- Holds a stereo camera and an inertial unit on a tilting bar at the front of a rover, so that the two can't move against each other.
- Bar: 100 mm long, 20 mm wide, with a 6 mm T-slot along its front for M5 slot nuts. The slot is 6 mm deep.
- Camera: 91 x 28 mm, 61 g, two M4 threads 7 mm deep in its back, 75 mm apart.
- Inertial unit: 46 x 24 mm, 18 g, two 3.4 mm holes 38 mm apart.
- Both face forward.
- Room: end cheeks stand at both ends of the bar, and the frame allows 20 mm below its axis. Above is free.
- Sun, dust, 5 to 40 °C.
- Three a year.

Both sensors go on one flat plate, 94 x 58 x 7 mm. It is printed in ASA, which bears sunlight, lying flat and without supports.

The inertial unit sits in front of the bar and the camera above it. The camera's screws can then enter from behind, over the bar: M4 x 12 through 7 mm gives 5 mm in its 7 mm threads. The unit's M3 screws go into brass inserts.

Two 5.5 mm holes, 70 mm apart, take the bar's M5 screws; their heads clear both the unit and the camera. The 7 mm thickness lets a stock 12 mm screw reach 5 mm into the 6 mm deep slot without touching its floor.

At 94 mm the plate fits between the cheeks, and it ends 16 mm below the bar's axis.

The part in CadQuery (millimetres):

```python
"""Sensor plate. Its back lies on the sensor bar; y is up."""

import cadquery as cq

CLEAR = {3: 3.4, 4: 4.5, 5: 5.5, 6: 6.6, 8: 9}  # clearance holes, ISO 273
BIG, SMALL = 30, 20
FOOT = {BIG: 6, SMALL: 7}  # under the screws of printed pieces, so that a stock length fills its slot nut
CAMERA_PITCH = 75
IMU_FEET, SENSOR_PLATE_T, SENSOR_CAMERA_Y = [(-19, -3), (19, -3)], FOOT[SMALL], 29

result = (
    cq.Workplane("XY")
    .rect(94, 58)
    .extrude(SENSOR_PLATE_T)
    .edges("|Z")
    .fillet(8)
    .translate((0, 13, 0))
    .faces(">Z")
    .workplane(origin=(0, 0, SENSOR_PLATE_T))
    .pushPoints([(-35, 0), (35, 0)])
    .hole(CLEAR[5])
    .pushPoints([(-CAMERA_PITCH / 2, SENSOR_CAMERA_Y), (CAMERA_PITCH / 2, SENSOR_CAMERA_Y)])
    .hole(CLEAR[4])
    .pushPoints(IMU_FEET)
    .hole(4)  # heat-set inserts M3
)
```
